Inside the greased shoulder gear of a robot, this ring holds the inner ring of a crossed roller bearing (50 mm bore, 63.8 mm outside) against a shoulder on the output flange. Counted from the bearing's upper face, the flange offers an external M48 × 1 thread from 1.1 to 5 mm, and its 50 mm seat ends 0.5 mm below that face; a flexible gear cup that turns along begins 6 mm up, and the bearing's fixed outer ring starts at 64.8 mm diameter. The arm tilts the bearing with up to 210 N·m when it presses on a part, and the seat must not lift. 500 a year.

Only 6 mm of height is free under the gear cup, too little for a cover with screws, so the ring is itself a nut: M48 × 1, 5 mm high, turned from C45.

To keep the bearing seated under 210 N·m, the clamp force must reach about 2 × 210 / 0.0275 = 15 kN. Over the 3.9 mm of engaged thread that is 15,300 / (π × 48 × 3.9) = 26 MPa, and on the bearing's face about 21 MPa, so a plain carbon steel is enough.

The outside is 60 mm. That covers most of the inner ring's face but stays well inside the fixed outer ring.

Four holes of 2.5 mm, 2 mm deep on a 54 mm circle, take a pin spanner from above before the cup goes in. At a friction of 0.15 the 15.3 kN need about 130 N·m, which is 1.2 kN on each of four pins and 240 MPa in their holes. With two pins it would be 480 MPa, which crushes the holes, so the spanner must have four hardened pins.

With greased threads alone the ring could work loose as the joint swings to and fro, and the 15.3 kN would go with it. So medium-strength threadlocker holds it: its thread and the flange's are degreased and get the threadlocker before the ring is tightened, and the gear is greased only after that has cured. At about 10 MPa over 590 mm² of thread it adds some 140 N·m to the torque that undoes the ring. That can crush the spanner's holes, so an overhaul takes a new ring.

CAD program (build123d, mm):

```python
"""Shoulder clamp ring. It stands on the bearing's upper face, which is at z = 29 here. It goes on with threadlocker, on degreased threads."""

import math
from typing import NamedTuple
from build123d import *

JOINT_GAP = 12  # from the inner link up to the base and to the outer link
RUNNING_GAP = 2
PITCH = {3: 0.5, 4: 0.7, 5: 0.8, 6: 1, 8: 1.25, 10: 1.5, 32: 1.5}  # ISO metric threads
CLEAR = {3: 3.4, 4: 4.5, 5: 5.5, 6: 6.6, 8: 9, 10: 11}  # ISO 273 medium
COUNTERBORE = {3: 6, 4: 8, 5: 10, 6: 11, 10: 18}
TIGHT = 0.02  # a hole that holds a dowel is so much smaller
LEAD_IN = 0.5
BARREL_D = 115  # the round housing of the shoulder drive, at its lower end
PIN_D = 4
PIN_HELD = 7


class Servo(NamedTuple):
    frame: float
    length: float
    flange_t: float
    pilot: float
    pilot_l: float
    pcd: float
    screw: int
    shaft: float
    shaft_l: float
    brake_l: float
    encoder_l: float


SERVO_400 = Servo(60, 91, 7.5, 50, 3, 70, 5, 14, 30, 0, 20)


class Drive(NamedTuple):
    """A strain wave joint. Its heights count from the face that carries the inner link."""
    servo: Servo
    ratio: int
    spline_d: float  # cup component set
    spline_w: float
    spline_pcd: float
    teeth_d: float
    cup_l: float
    boss_d: float
    boss_bore: float
    boss_pcd: float
    screw: int
    bearing: tuple  # crossed rollers: bore, outside, width, rollers' circle, roller
    seal: tuple  # shaft, outside, width
    housing_d: float
    housing_pcd: float
    flange_d: float
    flange_pcd: float
    flange_screws: int
    housing_turn: float  # to the first screw of the housing's foot, which lies between the flange's
    link_pcd: float
    link_screws: int
    link_screw: int
    link_pilot: float
    o_ring: float
    adapter_t: float  # where the wave generator doesn't pass the motor's pilot


SHOULDER = Drive(SERVO_400, 80, 85, 10, 75, 63.5, 21.8, 40, 20, 30, 4, (50, 80, 13, 64.3, 4.9), (60, 75, 8), 96, 88, BARREL_D, 105, 12, 22.5, 50, 16, 4, 30, 67, 9)
BEARING_Z = 16
PRESSER_GAP = 0.2  # under the housing: the bearing flange presses on the outer ring alone, which may be up to 0.12 narrow
CLAMP_T = 5
CLAMP_WALL = 6
CLAMP_PIN = (2.5, 2)  # holes for its pin spanner: diameter, depth
CUP_LIFT = 1
CUP_WASHER_T = 2.5
SHIM_T = 0.2  # a diamond-coated shim under the flexspline: the eight screws then hold 320 N m
LINK_PIN_RADIUS = 19
ADAPTER_PCD = 85
MOTOR_LIFT = 30.5  # from the seat of the circular spline to the motor
DOWN = (Align.CENTER, Align.CENTER, Align.MAX)


def polar(radius, degrees, centre=(0, 0)):
    return centre[0] + radius * math.cos(math.radians(degrees)), centre[1] + radius * math.sin(math.radians(degrees))


def circle_of(pcd, count, first=0, centre=(0, 0)):
    return [polar(pcd / 2, first + k * 360 / count, centre) for k in range(count)]


def flange_screws(j):
    """They leave both sides of the flange free for its zero marks."""
    return circle_of(j.flange_pcd, j.flange_screws, 180 / j.flange_screws)


def link_screws(j, centre=(0, 0)):
    return circle_of(j.link_pcd, j.link_screws, 180 / j.link_screws, centre)


def flange_pin(j, centre=(0, 0)):
    """The dowel between housing and bearing flange lies half way between two screws."""
    return polar(j.housing_pcd / 2, j.housing_turn - 22.5, centre)


class Holes(NamedTuple):
    """Like holes in one face. spots: their centres on that face; side: the way it looks; depth: of the thread, if tapped."""
    spots: list
    side: tuple
    d: float
    depth: float
    kind: str = "drilled"  # or tapped, reamed, countersunk
    through: bool = True
    head: tuple = (0, 0)  # counterbore or countersink: diameter, depth

    def places(self, lift=0):
        """Where screws stand, so far above the seat of their heads."""
        sunk = 0 if self.kind == "countersunk" else self.head[1]
        return [Plane(spot, z_dir=self.side).location * Pos(0, 0, lift - sunk) for spot in self.spots]


def holes(face, spots, d, depth, kind="drilled", through=True, head=(0, 0)):
    """face: a height with the way it looks (+1 or -1), or a plane."""
    if isinstance(face, Plane):
        return Holes([tuple(face.from_local_coords(s)) for s in spots], tuple(face.z_dir), d, depth, kind, through, head)
    return Holes([(*s, face[0]) for s in spots], (0, 0, face[1]), d, depth, kind, through, head)


def tapped(face, spots, m, depth, through=False):
    return holes(face, spots, m, depth, "tapped", through)


def counterbored(face, spots, m, depth, sunk=None):
    return holes(face, spots, CLEAR[m], depth, head=(COUNTERBORE[m], sunk or m + 0.5))


def drill(*patterns):
    """Cuts the holes in the piece that is being built."""
    for h in patterns:
        with Locations(*[Plane(spot, z_dir=h.side).location for spot in h.spots]):
            Cylinder(h.d / 2, h.depth, align=DOWN, mode=Mode.SUBTRACT)
            if h.kind == "tapped" and not h.through:
                Cylinder((h.d - PITCH[h.d]) / 2, h.depth + 2 * PITCH[h.d], align=DOWN, mode=Mode.SUBTRACT)
            if h.kind == "countersunk":
                Cone(h.d / 2, h.head[0] / 2, (h.head[0] - h.d) / 2, align=DOWN, mode=Mode.SUBTRACT)
            elif h.head[0]:
                Cylinder(h.head[0] / 2, h.head[1], align=DOWN, mode=Mode.SUBTRACT)


def half_section(*corners):
    """The outline of a round piece from its corners (diameter, z); a third number chamfers that corner, or rounds it if negative."""
    with BuildSketch() as outline:
        with BuildLine():
            Polyline(*[(c[0] / 2, c[1]) for c in corners], close=True)
        make_face()
        for d, z, size in [c for c in corners if len(c) == 3]:
            corner = outline.vertices().sort_by_distance((d / 2, z, 0))[0]
            chamfer(corner, size) if size > 0 else fillet(corner, -size)
    return Plane.XZ * outline.sketch


def ring_profile(bore, outside, z0, z1, edge=LEAD_IN):
    return (bore, z0, edge), (outside, z0, edge), (outside, z1, edge), (bore, z1, edge)


HOUSING_FOOT = JOINT_GAP + PRESSER_GAP


class Levels(NamedTuple):
    bearing_top: float
    ring_top: float  # of the clamp ring
    flange_top: float  # of the output flange
    cup: float  # underside of the flexspline's boss
    boss_top: float
    seat: float  # of the circular spline
    spline_top: float
    lid: float  # top of the motor flange
    motor: float


def levels(j):
    bearing_top = BEARING_Z + j.bearing[2]
    cup = bearing_top + CLAMP_T + CUP_LIFT
    seat = cup + j.cup_l
    return Levels(bearing_top, bearing_top + CLAMP_T, cup - SHIM_T, cup, cup + round(j.teeth_d / 12, 1), seat, seat + j.spline_w, seat + MOTOR_LIFT - j.adapter_t, seat + MOTOR_LIFT)


def clamp_thread(j):
    return j.bearing[0] - 2


def drive_holes(j):
    """The screw circles and dowels of a drive. Twelve screws go through motor flange and circular spline into the housing."""
    z, m = levels(j), j.screw
    housing, boss, spline = circle_of(j.housing_pcd, 8, j.housing_turn), circle_of(j.boss_pcd, 8), circle_of(j.spline_pcd, 12)
    motor, adapter = circle_of(j.servo.pcd, 4, 45), circle_of(ADAPTER_PCD, 4, 15)
    return {"flange to casting": counterbored((RUNNING_GAP, -1), flange_screws(j), 4, JOINT_GAP - RUNNING_GAP),
            "flange to housing": counterbored((RUNNING_GAP, -1), housing, 4, JOINT_GAP - RUNNING_GAP),
            "flange pin": holes((RUNNING_GAP, -1), [flange_pin(j)], PIN_D, JOINT_GAP - RUNNING_GAP, "reamed"),
            "housing foot": tapped((HOUSING_FOOT, -1), housing, 4, 8),
            "housing pin": holes((HOUSING_FOOT, -1), [flange_pin(j)], PIN_D - TIGHT, PIN_HELD, "reamed", False),
            "housing top": tapped((z.seat, 1), spline, m, 11),
            "output foot": tapped((0, -1), link_screws(j), j.link_screw, 9.5),
            "output pin": holes((0, -1), [(LINK_PIN_RADIUS, 0)], PIN_D - TIGHT, PIN_HELD, "reamed", False),
            "output top": tapped((z.flange_top, 1), boss, m, 10.5),
            "clamp ring": holes((z.ring_top, 1), circle_of(clamp_thread(j) + CLAMP_WALL, 4, 45), *CLAMP_PIN, through=False),
            "cup": holes((z.boss_top + CUP_WASHER_T, 1), boss, CLEAR[m], z.boss_top + CUP_WASHER_T - z.cup),
            "spline": holes((z.spline_top, 1), spline, CLEAR[m], j.spline_w),
            "motor flange": counterbored((z.lid, 1), spline, m, z.lid - z.spline_top),
            "motor flange top": tapped((z.lid, 1), adapter, 4, 8.5) if j.adapter_t else tapped((z.lid, 1), motor, j.servo.screw, 10),
            "adapter": holes((z.motor, 1), adapter, CLEAR[4], j.adapter_t),
            "adapter to motor": tapped((z.motor, 1), motor, j.servo.screw, j.adapter_t, True)}


def clamp_ring_profile(j):
    return ring_profile(clamp_thread(j), clamp_thread(j) + 2 * CLAMP_WALL, levels(j).bearing_top, levels(j).ring_top, 0.3)


j = SHOULDER

with BuildPart() as ring:
    revolve(half_section(*clamp_ring_profile(j)))
    drill(drive_holes(j)["clamp ring"])

result = ring.part
```
